In a walking toy, this part joins the crank to the foot and makes the foot step. One piece must serve both sides. Datum: centre of the crank's eccentric at mid-stroke; x fore and aft, z up.

- The eccentric is 6.0 mm across and circles at 1.3 mm radius.
- A fixed 1.8 mm pin stands 26 mm above the crank axis.
- Side faces at both places leave a 0.7 mm gap.
- The sole's top is at z −25.5. It is 0.4 mm thick, with slots of 2.6 × 0.75 mm at x ±3, and stands 0.7 mm off the ground.
- A cover has 1.8 × 0.2 mm tabs at x ±5.6, z −16 and −10.5.
- A 3.5 mm winding shaft crosses the leg's plane 6.1 mm from the crank axis in x and 7.2 mm above it.
- The body's floor has a 19.2 mm long opening for it.
- Load: the toy's weight, 0.6 N, or 2.8 N at the eccentric when the foot is held.
- 60,000 a year, indoors.

The foot must both swing and lift, so the leg is one flat link: an eye on the eccentric and a slot on the fixed pin. It is blanked from 0.5 mm S355 steel, which leaves 0.2 mm of play in the 0.7 mm gap. Tumbling takes off the burrs.

The eye is bored 6.15 mm and has a 2 mm wide ring round it. At 2.8 N the bearing pressure is only 2.8/(6 × 0.5) = 0.9 MPa.

The slot is 1.9 mm wide and gives the pin 3.3 mm of travel. The stroke is 2.6 mm, so 0.35 mm is spare at each end.

Above the eye the leg narrows to 5.2 mm. That keeps it about 0.7 mm from the winding shaft at the end of its swing. Below, it widens to 13.2 mm to take the cover's slots.

Two tangs, 2.4 mm wide, pass through the sole and bend over. The outline is symmetrical, so the piece can be turned round for the other side.

The part in FreeCAD (millimetres):

```python
"""Leg. A flat link: its eye (the origin) runs on the eccentric, its slot on the guide pin. y is up (the brief's z), and z is outward."""

import math
import FreeCAD as App
import Part
from FreeCAD import Vector

TIN = 0.2
SLOT_L, SLOT_W = 2.1, 0.5
LEG_T = 0.5
SOLE_T = 0.4
TANG_W, TANG_LAP = 2.4, 1.0  # tangs are the tabs of thicker sheet
LEG_L = 25.5
LEG_W = 13.2
LEG_EYE_D, STEM_W, LEG_TANG_X, EYE_PLAY = 10.2, 5.2, 3.0, 0.15
SHOE_H = 7.0
COVER_W = 11.4
COVER_TABS = (2.5, 8.0)
THROW = 1.3
GUIDE_UP = 26.0
PLAY = 0.1
ECCENTRIC_D = 6.0
GUIDE_D = 1.8


def strip(width, low, high, blend):
    """A flat strip from y = low to y = high, with its two upper corners rounded."""
    box = Part.makeBox(width, high - low, LEG_T, Vector(-width / 2, low, 0))
    corners = [e for e in box.Edges
               if abs(e.CenterOfMass.y - high) < 1e-6 and abs(e.CenterOfMass.z - LEG_T / 2) < 1e-6]
    return box.makeFillet(blend, corners)


def guide_slot(y, separation, width):
    """An upright slot through the sheet, centred at height y."""
    r, low, high = width / 2, y - separation / 2, y + separation / 2
    wire = Part.Wire([
        Part.LineSegment(Vector(r, low, 0), Vector(r, high, 0)).toShape(),
        Part.Arc(Vector(r, high, 0), Vector(0, high + r, 0), Vector(-r, high, 0)).toShape(),
        Part.LineSegment(Vector(-r, high, 0), Vector(-r, low, 0)).toShape(),
        Part.Arc(Vector(-r, low, 0), Vector(0, low - r, 0), Vector(r, low, 0)).toShape(),
    ])
    return Part.Face(wire).extrude(Vector(0, 0, LEG_T))


def tang(x):
    """A tang on the leg's lower end, bent over behind the sole that it passes through."""
    radius = LEG_T / 2
    outer = radius + LEG_T
    y = -LEG_L - (SOLE_T - radius)  # the bend's axis
    z = outer
    left = x - TANG_W / 2
    c = math.cos(math.radians(45))

    def at(py, pz):
        return Vector(left, py, pz)

    outside = Part.Arc(at(y, 0), at(y - outer * c, z - outer * c), at(y - outer, z)).toShape()
    inside = Part.Arc(at(y - radius, z), at(y - radius * c, z - radius * c), at(y, LEG_T)).toShape()
    wire = Part.Wire([
        Part.LineSegment(at(-LEG_L, 0), at(y, 0)).toShape(),
        outside,
        Part.LineSegment(at(y - outer, z), at(y - outer, z + TANG_LAP)).toShape(),
        Part.LineSegment(at(y - outer, z + TANG_LAP), at(y - radius, z + TANG_LAP)).toShape(),
        Part.LineSegment(at(y - radius, z + TANG_LAP), at(y - radius, z)).toShape(),
        inside,
        Part.LineSegment(at(y, LEG_T), at(-LEG_L, LEG_T)).toShape(),
        Part.LineSegment(at(-LEG_L, LEG_T), at(-LEG_L, 0)).toShape(),
    ])
    return Part.Face(wire).extrude(Vector(TANG_W, 0, 0))


COVER_SLOTS = [(way * (COVER_W / 2 - TIN / 2), SHOE_H - LEG_L + up) for up in COVER_TABS for way in (-1, 1)]

top = GUIDE_UP + THROW + 3.0

eye = Part.makeCylinder(LEG_EYE_D / 2, LEG_T)
eye.rotate(Vector(0, 0, 0), Vector(0, 0, 1), 90)  # puts the seam inside the stem

part = strip(LEG_W, -LEG_L, -3.0, 2.0).multiFuse([
    eye,
    strip(STEM_W, 0, top, 2.0),
    tang(-LEG_TANG_X),
    tang(LEG_TANG_X),
]).removeSplitter()

part = part.cut(Part.makeCylinder((ECCENTRIC_D + EYE_PLAY) / 2, LEG_T))
part = part.cut(guide_slot(GUIDE_UP, 2 * THROW + 0.6, GUIDE_D + PLAY))
for x, y in COVER_SLOTS:
    part = part.cut(Part.makeBox(SLOT_W, SLOT_L, LEG_T, Vector(x - SLOT_W / 2, y - SLOT_L / 2, 0)))

result = part
Part.show(result)
```
